A servo motor ends in an encoder, 58 mm across, that reaches 34.4 behind the last joint, with plugs and leads round its upper side out to a radius of about 50; this part covers it against dust and splashes and comes off for service. The housing in front is a cross, 125 over the arms and 80 across each, with a 115 spigot 5 long and its O-ring, a 3 mm dowel at (59, -13.5) from the axis, and M5 threads at (-56.5, 32), (56.5, -32), (31, 55) and (-31, -55). Yearly need is 20,000.

The cover carries no load, so its shape follows the encoder, the screws and the die. It is cast in A380, and only its joint is turned and drilled.

It is 40 long with a 2.5 end wall, which leaves 3.1 behind the encoder. The room is about 110 high for plugs and leads, but narrower across. That lets the sides step in to 104 behind an 11 mm flange, and the two side screws are reached from behind, past the body. Their heads sit on 7 mm of flange, with 2.9 of wall left towards the room.

The upper and lower screws stand where the body is full, so they go down wells 9.2 wide at the seat, for 8.5 heads. Two more wells and four hollows only keep the casting's walls even.

The part in FreeCAD (millimetres):

```python
"""Encoder cover."""

import math

import FreeCAD as App
import Part
from FreeCAD import Vector

COVER_X = 198
END_X = 238
COVER_L = END_X - COVER_X
BODY, ARM, COVE_R, EDGE_R = 125, 80, 8, 3
SEAM = 0.5  # chamfer on each side of a joint
DRAFT = 0.8
CORE_DRAFT = 2
ROOM_DRAFT = 1.5
STOCK = 0.5  # on machined faces of the castings
REGISTER_D = 115
REGISTER_DEPTH = 5.5
ROOM_STEP = 1.2
LEAD_IN = 0.5
DOWEL_L = 10
DOWEL_SLIP = 3.3
DOWEL_AT = (59, 13.5)
END_DOWEL_AT = (DOWEL_AT[0], -DOWEL_AT[1])
SCREW_OUT = 56.5
COVER_SIDE_SPOTS, COVER_DEEP_SPOTS = [(-SCREW_OUT, 32), (SCREW_OUT, -32)], [(31, 55), (-31, -55)]
COVER_SPOTS = COVER_SIDE_SPOTS + COVER_DEEP_SPOTS
COVER_SEAT = 7
LOBE_DRAFT, LOBE_FLOOR = 1.2, 3
COVER_PINS = [((56.2, 33.7), 7), ((57.4, 24.5), 5)]  # in the back of the cover's flange
CLEAR = {3: 3.4, 4: 4.5, 5: 5.5, 6: 6.6}
DRILL_POINT = 140
COVER_FLANGE, COVER_SIDE, COVER_BULGE, COVER_WALL = 11, 52, 2, 2.5
COVER_SEAT_FROM, COVER_SEAT_R, COVER_WELL = 26, 59.8, 9.2
COVER_ROOM_D, COVER_ROOM_SIDE, COVER_LOBE_FLOOR = 110.6, 48.3, 8.5
ORIGIN, AXIS_X, AXIS_Z = Vector(0, 0, 0), Vector(1, 0, 0), Vector(0, 0, 1)


def tan(degrees):
    return math.tan(math.radians(degrees))


def polar(radius, degrees):
    return radius * math.cos(math.radians(degrees)), radius * math.sin(math.radians(degrees))


def turned(point, degrees):
    """A point of the plane, turned about the origin."""
    c, s = polar(1, degrees)
    return (point[0] * c - point[1] * s, point[0] * s + point[1] * c, *point[2:])


def outline(corners, z=0):
    """A closed wire at z through corners (x, y) or (x, y, radius)."""
    points = [Vector(c[0], c[1], z) for c in corners]
    bends = []  # start, middle and end of each corner's arc
    for i, corner in enumerate(corners):
        point = points[i]
        radius = corner[2] if len(corner) > 2 else 0
        if not radius:
            bends.append((point, None, point))
            continue
        back = (points[i - 1] - point).normalize()
        ahead = (points[(i + 1) % len(points)] - point).normalize()
        half = back.getAngle(ahead) / 2
        reach = radius / math.tan(half)
        middle = (back + ahead).normalize() * (radius / math.sin(half) - radius)
        bends.append((point + back * reach, point + middle, point + ahead * reach))
    edges = []
    for i, (start, middle, end) in enumerate(bends):
        if middle is not None:
            edges.append(Part.Arc(start, middle, end).toShape())
        edges.append(Part.LineSegment(end, bends[(i + 1) % len(bends)][0]).toShape())
    return Part.Wire(edges)


def section(corners):
    """Half a round part's section, from corners (diameter, z) or (diameter, z, radius)."""
    face = Part.Face(outline([(c[0] / 2, *c[1:]) for c in corners]))
    return face.rotated(ORIGIN, AXIS_X, 90)


def revolved(corners):
    return section(corners).revolve(ORIGIN, AXIS_Z, 360)


def loft(wires):
    return Part.makeLoft(wires, True, True)


def cross_corners(inset=0.0):
    half, arm = BODY / 2 - inset, ARM / 2 - inset
    quarter = [(half, arm, EDGE_R - inset), (arm, arm, COVE_R + inset), (arm, half, EDGE_R - inset)]
    return [turned(corner, 90 * k) for k in range(4) for corner in quarter]


def cross(z, inset=0.0):
    return outline(cross_corners(inset), z)


def point_length(diameter):
    return diameter / 2 / tan(DRILL_POINT / 2)


def drilled(diameter, depth):
    """A blind hole that goes up from z = 0."""
    return revolved([(0, -1), (diameter, -1), (diameter, depth), (0, depth + point_length(diameter))])


def pin(diameter, length, draft=CORE_DRAFT, corner=0.8):
    """A tapered pin or boss with a rounded end, that goes down from its root at z = 0."""
    tip = diameter - 2 * length * tan(draft)
    return revolved([(0, 0), (diameter, 0), (tip, -length, min(corner, tip / 4)), (0, -length)])


def register_path(face, way, size=REGISTER_D):
    """The turned face and recess of a section; the recess goes along Z (way 1) or against it."""
    return [(size + 2 * LEAD_IN, face), (size, face + way * 2 * LEAD_IN), (size, face + way * REGISTER_DEPTH), (size - ROOM_STEP - 1, face + way * REGISTER_DEPTH)]


def register_cut(face, way, size=REGISTER_D):
    path = register_path(face, way, size)
    return revolved([(2 * BODY, face - way), (2 * BODY, face), *path, (path[-1][0], face - way)])


def room_d(z, size=REGISTER_D):
    """The cored room of a section, z behind its open face."""
    return size - ROOM_STEP - 2 * (z - REGISTER_DEPTH) * tan(ROOM_DRAFT)


def skin_inset(z):
    return (z + STOCK) * tan(DRAFT)


def seam_cut():
    """The chamfer that is milled round a section's front face."""
    block = Part.makeBox(2 * BODY, 2 * BODY, 4 * SEAM, Vector(-BODY, -BODY, -2 * SEAM))
    return block.cut(loft([cross(-2 * SEAM, 3 * SEAM), cross(2 * SEAM, -SEAM)]))


def in_lobe(lobe, spot):
    turn, hand = lobe
    return turned((spot[0], hand * spot[1]), turn)


def lobe_corners(lobe, ease, start, inner, wall):
    """The hollow of one lobe (half of an arm's end), ease inside its mouth; it keeps off the round room by two chords."""
    out, side, start, inner = BODY / 2 - wall - ease, ARM / 2 - wall - ease, start + ease, inner + ease

    def on_ring(y):
        return math.sqrt((inner + 0.2) ** 2 - y**2), y

    corners = [(out, start, 1.4 - ease), (out, side, 2 - ease),
               (*on_ring(side), 1.6 - ease), (*on_ring((start + side) / 2), 0), (*on_ring(start), 1.4 - ease)]
    return [(*in_lobe(lobe, corner), corner[2]) for corner in corners][::lobe[1]]


def lobe_pocket(lobe, mouth, floor, **sizes):
    return loft([outline(lobe_corners(lobe, abs(z - mouth) * tan(LOBE_DRAFT), **sizes), z) for z in (mouth, floor)])


def lobe_pins(lobes, mouth, floor, pins):
    return [pin(diameter, mouth - floor, 1).translated(Vector(*in_lobe(lobe, spot), mouth)) for spot, diameter in pins for lobe in lobes]


def cover_outline(z, inset):
    """The cross with its side arms cut back to a shallow bulge."""
    radius = ((ARM / 2) ** 2 + COVER_BULGE**2) / (2 * COVER_BULGE)
    side = COVER_SIDE - inset
    tip = math.sqrt((radius - inset) ** 2 - (radius - COVER_SIDE) ** 2)
    low, high = Vector(0, -tip, z), Vector(0, tip, z)
    lens = Part.Wire([
        Part.Arc(low, Vector(side, 0, z), high).toShape(),
        Part.Arc(high, Vector(-side, 0, z), low).toShape(),
    ])
    return Part.Face(cross(z, inset)).common(Part.Face(lens)).Faces[0].OuterWire


def cover_room(z):
    ease = (z - REGISTER_DEPTH) * tan(CORE_DRAFT)
    radius, side, corner = COVER_ROOM_D / 2 - ease, COVER_ROOM_SIDE - ease, 12 - ease
    # centre of a corner's arc, its middle, and its end on the round wall
    x = side - corner
    y = math.sqrt((radius - corner) ** 2 - x**2)
    half = math.atan2(y, x) / 2
    mid_x, mid_y = x + corner * math.cos(half), y + corner * math.sin(half)
    end_x, end_y = x * radius / (radius - corner), y * radius / (radius - corner)
    edges = []
    for s in (1, -1):
        edges += [
            Part.LineSegment(Vector(s * side, -s * y, z), Vector(s * side, s * y, z)).toShape(),
            Part.Arc(Vector(s * side, s * y, z), Vector(s * mid_x, s * mid_y, z), Vector(s * end_x, s * end_y, z)).toShape(),
            Part.Arc(Vector(s * end_x, s * end_y, z), Vector(0, s * radius, z), Vector(-s * end_x, s * end_y, z)).toShape(),
            Part.Arc(Vector(-s * end_x, s * end_y, z), Vector(-s * mid_x, s * mid_y, z), Vector(-s * side, s * y, z)).toShape(),
        ]
    return Part.Wire(edges)


def cover_seat(z, turn):
    """The flange is thinner under a screw at the side; the full wall stays round the room."""
    ease = (z - COVER_SEAT) * tan(4)
    corners = [(-BODY, COVER_SEAT_FROM - ease), (-ARM / 2, COVER_SEAT_FROM - ease), (-ARM / 2, ARM / 2 + 4), (-BODY, ARM / 2 + 4)]
    seat = Part.Face(outline([turned(corner, turn) for corner in corners], z))
    disc = Part.Face(Part.Wire(Part.Circle(Vector(0, 0, z), AXIS_Z, COVER_SEAT_R - ease).toShape()))
    return seat.cut(disc).Faces[0].OuterWire


def encoder_cover_casting():
    step, edge = REGISTER_DEPTH + 1.5, 1.2
    part = loft([cross(-STOCK), cross(COVER_FLANGE, skin_inset(COVER_FLANGE))])
    for turn in (0, 180):
        part = part.cut(loft([cover_seat(COVER_SEAT, turn), cover_seat(COVER_FLANGE + 1, turn)]))
    body = loft([cover_outline(z, skin_inset(z) + more) for z, more in ((COVER_SEAT, 0), (COVER_L - edge, 0), (COVER_L, edge))])
    part = part.fuse(body).removeSplitter()
    # room for the encoder
    part = part.cut(revolved([(0, -STOCK), (room_d(-STOCK), -STOCK), (room_d(step), step, 1), (0, step)]))
    part = part.cut(loft([cover_room(step), cover_room(COVER_L - COVER_WALL)]))
    part = part.makeFillet(1.5, [e for e in part.Edges if abs(e.CenterOfMass.z - (COVER_L - COVER_WALL)) < 0.01])
    # wells from the rear: two hold screws, two only core the wall
    well = pin(COVER_WELL + 2 * (COVER_L - COVER_SEAT) * tan(1.2), COVER_L - COVER_SEAT, 1.2, 0.3)
    part = part.cut([well.translated(Vector(x, y, COVER_L)) for x, y in COVER_DEEP_SPOTS + [(-x, y) for x, y in COVER_DEEP_SPOTS]])
    part = part.cut([lobe_pocket((turn, hand), COVER_L, COVER_LOBE_FLOOR, start=14, inner=57.5, wall=3.4) for turn in (90, 270) for hand in (1, -1)])
    return part.cut(lobe_pins([(0, 1), (180, 1)], COVER_FLANGE, LOBE_FLOOR, COVER_PINS))


part = encoder_cover_casting()
part = part.cut(register_cut(0, 1))
part = part.cut(seam_cut())
part = part.cut([Part.makeCylinder(CLEAR[5] / 2, COVER_SEAT, Vector(x, y, 0)) for x, y in COVER_SPOTS])
part = part.cut(drilled(DOWEL_SLIP, DOWEL_L / 2 + 1).translated(Vector(*END_DOWEL_AT, 0)))

result = part
Part.show(result)
```
